Beside the shoulder of a robot arm, a cast cheek carries a loop of cables that needs covering. Sizes are from the joint's axis and from the plane of the cheek's rim.

1. The rim's outline is an arc of 90.7 mm radius about the axis. Its tangents run to a straight end 163.4 mm wide, 145.7 mm above the axis, with 16 mm corners.
2. Foam tape, 3 mm wide and 2 mm thick, seals along the rim and wants a third of squeeze.
3. Six posts with M4 threads end 20.4 mm out from the rim plane, at (±70, -10), (±66, 58) and (±61, 125) mm. Button heads are 7.6 mm across.
4. Cables and their clamp reach 19.5 mm out.
5. Indoors, dust and drips; only knocks by hand. It must come off for access to the cables.
6. Sixty a year, with little money for tooling.

A light shell at 60 a year suits thermoformed ABS: one form, and no mould with two halves. I draw it from 3 mm sheet and count on 2.6 mm after stretching.

The face rests on the six posts, so its outside lies 20.4 + 2.6 = 23 mm from the rim plane, and the clamp keeps 0.9 mm of air. The posts set the height, so the edge can stop 1.35 mm short of the rim. That squeezes the 2 mm tape by a third, however hard the screws are turned.

The outline follows the cheek's. The sides lean 3° to leave the form, and a 14 mm radius runs round the face, because sheet thins at a tight corner. The radius still leaves flat seats under all six heads. The holes are 4.5 mm, drilled after forming.

The part in FreeCAD (millimetres):

```python
"""Shoulder cover. The joint's axis is y, and z points to the straight end. The plane of the cheek's rim is y = -82, and the cover stands out from it toward -y."""

import math
import FreeCAD as App
import Part
from FreeCAD import Vector

DRAFT = 1.5
CLEAR = {3: 3.4, 4: 4.5, 5: 5.5, 6: 6.6, 12: 13.5}
COVER_DRAFT = 3
COVER_GAP = 1.35


def mirrored(*spots):
    return tuple((side * x, z) for x, z in spots for side in (1, -1))


cheek = 91  # radius
cheek_half = 82
cheek_end = 146
rim = -82
parting = -71
cover_face = -105
cover_thick = 2.6  # drawn from 3 mm sheet
cover_corner = 14
cover_screw = 4
cover_screws = mirrored((70, -10), (66, 58), (61, 125))


def tombstone(y, radius, half, end, corner, offset=0):
    """A circle whose tangents run to a straight end of twice half, at z = end. The whole outline is then drawn in by offset."""
    angle = math.atan2(end, half) - math.acos(radius / math.hypot(half, end))
    corner_z = end - corner
    corner_x = (radius - corner - corner_z * math.sin(angle)) / math.cos(angle)
    r, c = radius - offset, corner - offset

    def on_corner(a):
        return corner_x + c * math.cos(a), corner_z + c * math.sin(a)

    x, z = r * math.cos(angle), r * math.sin(angle)
    x1, z1 = on_corner(angle)
    x2, z2 = on_corner((angle + math.pi / 2) / 2)
    x3, z3 = corner_x, corner_z + c
    edges = [
        Part.LineSegment(Vector(x, y, z), Vector(x1, y, z1)),
        Part.Arc(Vector(x1, y, z1), Vector(x2, y, z2), Vector(x3, y, z3)),
        Part.LineSegment(Vector(x3, y, z3), Vector(-x3, y, z3)),
        Part.Arc(Vector(-x3, y, z3), Vector(-x2, y, z2), Vector(-x1, y, z1)),
        Part.LineSegment(Vector(-x1, y, z1), Vector(-x, y, z)),
        Part.Arc(Vector(-x, y, z), Vector(0, y, -r), Vector(x, y, z)),
    ]
    return Part.Wire([e.toShape() for e in edges])


def lean(length, degrees=DRAFT):
    return abs(length) * math.tan(math.radians(degrees))


def cover_form(inset):
    """A cover's drawn shape: its outside, or with an inset the room under it."""
    start = rim - COVER_GAP
    end = cover_face + inset
    shrink = inset + lean(parting - rim)
    size = (cheek - shrink, cheek_half - shrink, cheek_end - shrink, cover_corner + 2 - inset)
    form = Part.makeLoft([tombstone(start, *size),
                          tombstone(end, *size, offset=lean(end - start, COVER_DRAFT))], True, True)
    edges = [e for e in form.Edges if abs(e.CenterOfMass.y - end) < 0.01]
    return form.makeFillet(cover_corner - inset, edges)


cover = cover_form(0).cut(cover_form(cover_thick))
holes = [Part.makeCylinder(CLEAR[cover_screw] / 2, cover_thick, Vector(x, cover_face, z), Vector(0, 1, 0))
         for x, z in cover_screws]

result = cover.cut(holes)
Part.show(result)
```
